Round each lever of a wall switch, a collar clamps the lever's bush to a support plate and finishes the hole in the cover. Heights are from the plate's front. The bush has an M10 × 0.5 outside thread and ends at 3.33 mm. The cover lies between 1.08 and 1.99 mm and has a 13 mm hole. The lever pivots at 1.58 mm and swings 12° each way; it has a 7 mm ball, centred up to 0.9 mm beyond the pivot, and a 5 mm stem. The collar is tightened once, to 1.5 N·m, and no tool may touch the part that shows. Fingers brush it daily in a dry room. Four go in each switch, 400,000 a year.

The tool must grip where the cover hides it, so the foot is a hexagon, 14 mm across flats and 1.08 mm high, which fills the space behind the cover. Above it the collar is round, 12.5 mm, with 0.25 mm of air in the cover's hole, and it stands 2.2 mm proud with a 1.4 mm rounded edge.

Die-cast zinc gives hexagon and dome in one shot, with 2° of draft on the flats. The thread is then cut from the back: 2.6 mm, or five turns, ending in a relief 10.1 mm wide and 0.9 mm long for the tool. A 0.7 mm lip covers the bush and clears its end by 0.16 mm, so the foot clamps before the lip touches.

The 8.2 mm opening clears the tilted ball by 0.5 mm. Copper and nickel plating finish it.

The part in OpenSCAD (millimetres):

```openscad
// Collar.

$fn = 96;

CAST_STOCK = 0.35;
COVER_T = 0.91;
FRAME_T = 2.6;
SUPPORT_T = 1.52;
COLLAR_D = 12.5;
COLLAR_H = 2.2;
COLLAR_R = 1.4;
OPENING = 8.2;
OPENING_R = 0.35;
LIP_T = 0.7;
RELIEF_D = 10.1;
RELIEF_W = 0.9;
HEX_AF = 14;  // the collar's foot, behind the cover, takes a 14 mm socket
THREAD_D = 10;
THREAD_MINOR = 9.5;
FACE_Z = FRAME_T + COVER_T;
HEADROOM = FRAME_T - SUPPORT_T;  // between support plate and cover
COLLAR_L = FACE_Z + COLLAR_H - SUPPORT_T;
cast = false;

floor_z = COLLAR_L - LIP_T;
hex_r = HEX_AF / 2 / cos(30);
eps = 0.01;

function arc(center, r, from, to, steps = $fn / 4) = [
    for (i = [0 : steps])
        let (a = from + (to - from) * i / steps)
            center + r * [cos(a), sin(a)]
];

module foot() {
    rotate(30)
        cylinder(h = HEADROOM, r1 = hex_r - HEADROOM * tan(2) / cos(30), r2 = hex_r, $fn = 6);
}

module body() {
    rotate_extrude()
        polygon(concat(
            [[0, 0], [COLLAR_D / 2, 0]],
            arc([COLLAR_D / 2 - COLLAR_R, COLLAR_L - COLLAR_R], COLLAR_R, 0, 90),
            [[0, COLLAR_L]]
        ));
}

// through hole, flared at the top to round the rim
module opening() {
    rotate_extrude()
        polygon(concat(
            [[0, -eps], [OPENING / 2, -eps]],
            arc([OPENING / 2 + OPENING_R, COLLAR_L - OPENING_R], OPENING_R, 180, 90),
            [[OPENING / 2 + OPENING_R, COLLAR_L + eps], [0, COLLAR_L + eps]]
        ));
}

module bore() {
    if (cast) {
        translate([0, 0, -eps])
            cylinder(h = floor_z + eps, r1 = THREAD_MINOR / 2 - 0.15, r2 = THREAD_MINOR / 2 - CAST_STOCK);
    } else {
        // thread
        translate([0, 0, -eps])
            cylinder(h = floor_z + eps, d = THREAD_D);
        // relief
        translate([0, 0, floor_z - RELIEF_W])
            cylinder(h = RELIEF_W, d = RELIEF_D);
    }
}

module collar() {
    difference() {
        union() {
            body();
            foot();
        }
        opening();
        bore();
    }
}

collar();
```
